The servo's output shaft and last wheel are wanted as one strong unit. z = 0 is the wheel's underside, z up.

- Driver: 11-tooth pinion, module 0.5, 20°, shift +0.4, centres 11.0, teeth from 0 to 4.1.
- Bearings: outer ring 12 x 3, pressed in, z -2 to 1; inner ring bore 6, sliding, z 6.6 to 9.1. A shaft seal rubs from there to z 10.1.
- Horn: 25-tooth, 6 mm servo spline, z 11.4 to 15.5, M3 screw.
- Sensor coupler: 4.7 x 3.4, 2.9 long, entering from below up to z 4.5, pressed on its long direction.
- End stops: case lugs from radius 5.4 outward, above z 4.1, halt a stop 2.0 wide at ±95° from mid-travel, where it points straight away from the driver.
- A wheel 14.5 across turns 11.0 away, on the driver's axis, at z 4.1 to 6.3.

It bears 1.35 N m and 68 N across the tip, outdoors. Our finest hob is module 0.3. 20,000 a year.

A 25-tooth spline on 6 mm is about module 0.24, too fine for the hob. I therefore mould the blank in metal with the spline, the stop and the coupler's socket to shape. Stainless 420 resists weather and can be hardened.

The gear teeth, 33 at module 0.5, are hobbed afterwards. For this the skirt round the lower bearing, 14.4 across, and the stop, which reaches a radius of 7.2, both stay inside the tooth root of 14.85. The bearing faces are ground: 5.994 for the sliding ring and the seal, 11.988 for the pressed ring.

The hub is 7.0 across, which leaves 0.26 to the neighbouring wheel. The stop rises from the wheel to z 6.1 and overlaps the lugs by 2.0 in height.

The weakest shaft section is the neck under the spline, 4.8 over the 3.0 thread. Torsion there is 1,350 / 18.4 = 73 MPa and bending 68 x 5 / 9.2 = 37 MPa, well within what 420 bears even unhardened.

The teeth do need hardening. They carry 1,350 / 8.25 = 164 N over a face of 3.5, which presses the flanks with about 1,600 MPa, far too much for soft 420. The part must therefore be hardened to about 50 HRC after hobbing, before the bearing faces are ground.

CAD program (build123d, mm):

```python
"""Output gear. Skirt, wheel, stop, journal and spline in one piece; the wheel's underside lies on z = 0."""

import math
from typing import NamedTuple
from build123d import *

DOWN = (Align.CENTER, Align.CENTER, Align.MAX)
DRAFT = 0.5


class Gear(NamedTuple):
    module: float
    teeth: int
    shift: float
    backlash: float = 0.0
    angle: float = 20.0

    @property
    def pitch_r(self):
        return self.module * self.teeth / 2

    @property
    def tip_r(self):
        return self.pitch_r + self.module * (1 + self.shift)

    @property
    def root_r(self):
        return self.tip_r - 2.25 * self.module


def mesh(module, pinion, wheel, backlash):
    return Gear(module, pinion, SHIFT), Gear(module, wheel, -SHIFT, backlash)


SHIFT = 0.4
PINION_3, OUTPUT_WHEEL = mesh(0.5, 11, 33, 0.04)
FACE_1 = 1.0
FACE_2 = 1.3
FACE_4 = 3.5
GEAR_1_Z = 22.3
PASSING = 0.6
GEAR_2_Z = GEAR_1_Z + FACE_1 + PASSING
GEAR_3_Z = OUTPUT_Z = GEAR_2_Z + FACE_2 + PASSING
BREAK = 0.1
SPLINE_TEETH, SPLINE_D, SPLINE_ROOT_D, SPLINE_LAND = 25, 5.9, 5.2, 0.14  # 25-tooth, 6 mm servo spline; ring gauged, +0.01 -0.06 over the tips
SPLINE_Z, TIP_Z, TIP_D, TIP_CHAMFER = 37.2, 41.3, 5.1, 0.85
HORN_THREAD = 3.0
COUNTERSINK = 3.3
HORN_THREAD_L, TAP_DRILL, TAP_DRILL_L, DRILL_POINT = 5.0, 2.5, 6.6, 20.0
BEARING_BORE = 6.0
LOWER_BEARING_D = 12.0
LOWER_BEARING_W = 3.0
RECESS_D = LOWER_BEARING_D - 0.012
JOURNAL_D = BEARING_BORE - 0.006
SKIRT_D, SKIRT_L, FLOAT = 14.4, 2.0, 0.15  # FLOAT is the output's end play
UPPER_BEARING_Z, HUB_D, JOURNAL_TOP_Z, NECK_D = 32.4, 7.0, 36.3, 4.8
HUB_TOP_Z = UPPER_BEARING_Z - FLOAT
RELIEF_D, RELIEF_H = 10.6, 0.3
SOCKET_L, SOCKET_W, SOCKET_R, SOCKET_Z = 4.6, 3.6, 0.3, 30.3
STOP_R = 7.2
STOP_T = 2.0
STOP_Z = 31.9
LEAD_IN = 0.3


def lean(height, angle=DRAFT):
    return height * math.tan(math.radians(angle))


def level(z):
    return Plane.XY.offset(z)


def section(*points):
    """A closed outline of (x, z) points, to revolve."""
    with BuildSketch(Plane.XZ, mode=Mode.PRIVATE) as outline:
        Polygon(*points, align=None)
    return outline.sketch


def polar(r, angle):
    return r * math.cos(angle), r * math.sin(angle)


def teeth(gear, z=0.0):
    """The outline of an involute gear, with a tooth on +x."""
    pressure = math.radians(gear.angle)
    base_r = gear.pitch_r * math.cos(pressure)
    thickness = gear.module * (math.pi / 2 + 2 * gear.shift * math.tan(pressure)) - gear.backlash
    start_r = max(base_r, gear.root_r)

    def half_angle(r):
        roll = math.acos(min(base_r / r, 1))
        return thickness / (2 * gear.pitch_r) + math.tan(pressure) - pressure - math.tan(roll) + roll

    radii = [start_r + (gear.tip_r - start_r) * (k / 5) ** 1.5 for k in range(6)]
    pitch, foot, edges = 2 * math.pi / gear.teeth, half_angle(start_r), []
    for k in range(gear.teeth):
        flanks = [[polar(r, k * pitch + side * half_angle(r)) for r in radii] for side in (-1, 1)]
        edges += [Edge.make_spline([Vector(*p) for p in flank]) for flank in flanks]
        edges.append(Edge.make_three_point_arc(flanks[0][-1], polar(gear.tip_r, k * pitch), flanks[1][-1]))
        edges.append(Edge.make_three_point_arc(*(polar(gear.root_r, k * pitch + a) for a in (foot, pitch / 2, pitch - foot))))
        if start_r > gear.root_r:
            edges += [Edge.make_line(flank[0], polar(gear.root_r, k * pitch + side * foot)) for side, flank in zip((-1, 1), flanks)]
    return level(z) * Face(Wire(edges))


def serration():
    """The corners of the output's spline."""
    pitch, land = 2 * math.pi / SPLINE_TEETH, SPLINE_LAND / SPLINE_D
    corners = ((SPLINE_D, -land), (SPLINE_D, land), (SPLINE_ROOT_D, pitch / 2))
    return [polar(d / 2, k * pitch + angle) for k in range(SPLINE_TEETH) for d, angle in corners]


def stop_lug():
    with BuildPart(mode=Mode.PRIVATE) as lug:
        with BuildSketch(level(FACE_4)):
            RectangleRounded(STOP_R, STOP_T, 2 * BREAK, align=(Align.MIN, Align.CENTER))
        extrude(amount=STOP_Z - OUTPUT_Z - FACE_4, taper=DRAFT)
    return lug.part


def coupler_socket():
    """The coupler's seat in the output gear, with its lead-in."""
    mouth = LOWER_BEARING_W + RELIEF_H - SKIRT_L
    with BuildPart(mode=Mode.PRIVATE) as socket:
        for z, wider in ((mouth, LEAD_IN), (mouth + LEAD_IN, 0), (SOCKET_Z - OUTPUT_Z, 0)):
            with BuildSketch(level(z)):
                RectangleRounded(SOCKET_L + 2 * wider, SOCKET_W + 2 * wider, SOCKET_R + wider)
        loft(ruled=True)
    return socket.part


hub, journal, spline, tip = (z - OUTPUT_Z for z in (HUB_TOP_Z, JOURNAL_TOP_Z, SPLINE_Z, TIP_Z))
r, neck, seat = JOURNAL_D / 2, NECK_D / 2, LOWER_BEARING_W - SKIRT_L
with BuildPart() as part:
    with BuildSketch(level(journal)):
        Polygon(*serration(), align=None)
    extrude(amount=tip - journal)
    revolve(section((0, journal), (neck, journal), (neck, spline - LEAD_IN), (SPLINE_D / 2 + BREAK, spline + BREAK), (SPLINE_D / 2 + BREAK, tip - TIP_CHAMFER),
                    (TIP_D / 2, tip), (0, tip)), Axis.Z, mode=Mode.INTERSECT)
    extrude(teeth(OUTPUT_WHEEL), FACE_4)
    Cylinder(SKIRT_D / 2, SKIRT_L, align=DOWN)
    revolve(section((0, FACE_4), (HUB_D / 2, FACE_4), (HUB_D / 2, hub), (r, hub), (r, journal - LEAD_IN), (r - 2 * BREAK, journal), (0, journal)), Axis.Z)
    add(stop_lug())
    revolve(section((0, -SKIRT_L), (RECESS_D / 2 + LEAD_IN, -SKIRT_L), (RECESS_D / 2, LEAD_IN - SKIRT_L), (RECESS_D / 2, seat), (RELIEF_D / 2, seat),
                    (RELIEF_D / 2, seat + RELIEF_H), (0, seat + RELIEF_H)), Axis.Z, mode=Mode.SUBTRACT)
    add(coupler_socket(), mode=Mode.SUBTRACT)
    sink, point = (COUNTERSINK - HORN_THREAD) / 2, lean(TAP_DRILL / 2, DRILL_POINT)
    revolve(section((0, tip), (COUNTERSINK / 2, tip), (HORN_THREAD / 2, tip - sink), (HORN_THREAD / 2, tip - HORN_THREAD_L), (TAP_DRILL / 2, tip - HORN_THREAD_L),
                    (TAP_DRILL / 2, tip - TAP_DRILL_L), (0, tip - TAP_DRILL_L - point)), Axis.Z, mode=Mode.SUBTRACT)

result = part.part
```
